- Makes the suction that holds a 1 kg robot on a window pane: 2.8 kPa at 19,000 rpm, and 5.6 kPa at no more than 26,500 rpm.
- Datum: the motor's seat, 11 mm across, is z = 0; the impeller hangs below it.
- Motor shaft: ground to 4.98 mm down to z = -3.6 mm, then threaded M5 for a lock nut 8 mm across flats. It gives 20 mN m at most, and turns counterclockwise seen from above.
- A separate shroud, with an eye of 26.4 mm, closes the blades from below. Its upper face lies at z = -7.5 mm and can be grooved 0.4 mm deep. A rim on its underside, 2.5 mm wide and 0.6 mm high, can be cut for balance.
- Room: a fixed cover 1 mm above the seat; the scroll's tongue at a radius of 36 mm.
- Moist air. It must run smoothly.
- 50,000 a year.

Pressure comes from rim speed. A diameter of 68 mm gives 68 m/s at 19,000 rpm, and 1.2 kg/m³ x 68² = 5.5 kPa; the fan has to deliver half of that. It also leaves 2 mm to the scroll's tongue.

At 26,500 rpm the rim reaches 94 m/s. A free rim of glass-filled nylon would then carry about 1,360 kg/m³ x 94² = 12 MPa, which PA6-GF30 stands easily, and it moulds into thin blades.

Nine blades curve backward from a radius of 14.5 mm, just outside the eye, to 33 mm. They are 1.2 mm thick at the root and 6.4 mm high, so their tips stand 0.4 mm deep in the shroud's grooves, where they are welded.

The mould is gated in the middle of the back, so the disc fills evenly outward. The gate is drilled out and the bore reamed to 5 mm, true to the rim. Its 0.02 mm of play on the shaft can still set the impeller 0.01 mm off centre, which makes 28 mm/s at 26,500 rpm, so the rotor is balanced on its motor to G6.3, by cuts in the shroud's rim. The hub is 4 mm long, slightly more than the ground part of the shaft, so the nut clamps it before the thread runs out.

The part in build123d (millimetres):

```python
"""Impeller. Its back, which seats on the motor, is z = 0; the blades hang below. Unfinished, it is the moulding, whose gate is then drilled out."""

import math
from build123d import *

WALL = 2
DRAFT = 1
SLOPE = math.tan(math.radians(DRAFT))
LEAD_IN = 0.4
BASE = (Align.CENTER, Align.CENTER, Align.MIN)
IMPELLER_D, IMPELLER_T, IMPELLER_HUB_D, IMPELLER_HUB_L = 68, 1.5, 11, 4
BLADES, BLADE_T, BLADE_H, BLADE_SINK = 9, 1.2, 6, 0.4
BLADE = [(14.5, 0), (24, -30), (33, -52)]  # radius and angle along a backward-curved blade
FAN_SHAFT = 5


def polar(r, degrees):
    return r * math.cos(math.radians(degrees)), r * math.sin(math.radians(degrees))


def post(d, tip, root, mode=Mode.ADD):
    """A round boss or core, d across at the level tip and drafted toward the level root."""
    radii = d / 2, d / 2 + abs(tip - root) * SLOPE
    with Locations((0, 0, min(tip, root))):
        Cone(*(radii if tip < root else radii[::-1]), abs(tip - root), align=BASE, mode=mode)


def rod(d, z0, z1, mode=Mode.ADD):
    with Locations((0, 0, min(z0, z1))):
        Cylinder(d / 2, abs(z1 - z0), align=BASE, mode=mode)


def bore(d, z0, z1):
    rod(d, z0, z1, Mode.SUBTRACT)


def lead_in(d, mouth, way, mode=Mode.SUBTRACT):
    """A chamfer at the mouth of a bore that opens upward (way 1) or downward (way -1)."""
    with Locations((0, 0, mouth - way * LEAD_IN / 2)):
        Cone(*(d / 2, d / 2 + LEAD_IN)[::way], LEAD_IN, mode=mode)


def curved_wall(points, thick, root, tip):
    """A drafted wall along the arc through three points, of that thickness at its root."""
    with BuildPart(mode=Mode.PRIVATE) as wall:
        for z, width in ((root, thick), (tip, thick - 2 * SLOPE * abs(tip - root))):
            with BuildSketch(Plane.XY.offset(z)):
                SlotArc(Edge.make_three_point_arc(*points), width)
        loft(ruled=True)
    return wall.part


finished = True

with BuildPart() as impeller:
    rod(IMPELLER_D, -IMPELLER_T, 0)
    rod(IMPELLER_HUB_D, -IMPELLER_HUB_L, 0)
    with PolarLocations(0, BLADES):
        add(curved_wall([polar(*p) for p in BLADE], BLADE_T, -IMPELLER_T, -IMPELLER_T - BLADE_H - BLADE_SINK))
    if finished:
        bore(FAN_SHAFT, -IMPELLER_HUB_L, 0)
        lead_in(FAN_SHAFT, 0, 1)
    else:
        post(FAN_SHAFT - 1, -WALL - 0.5, -IMPELLER_HUB_L, Mode.SUBTRACT)

result = impeller.part
```
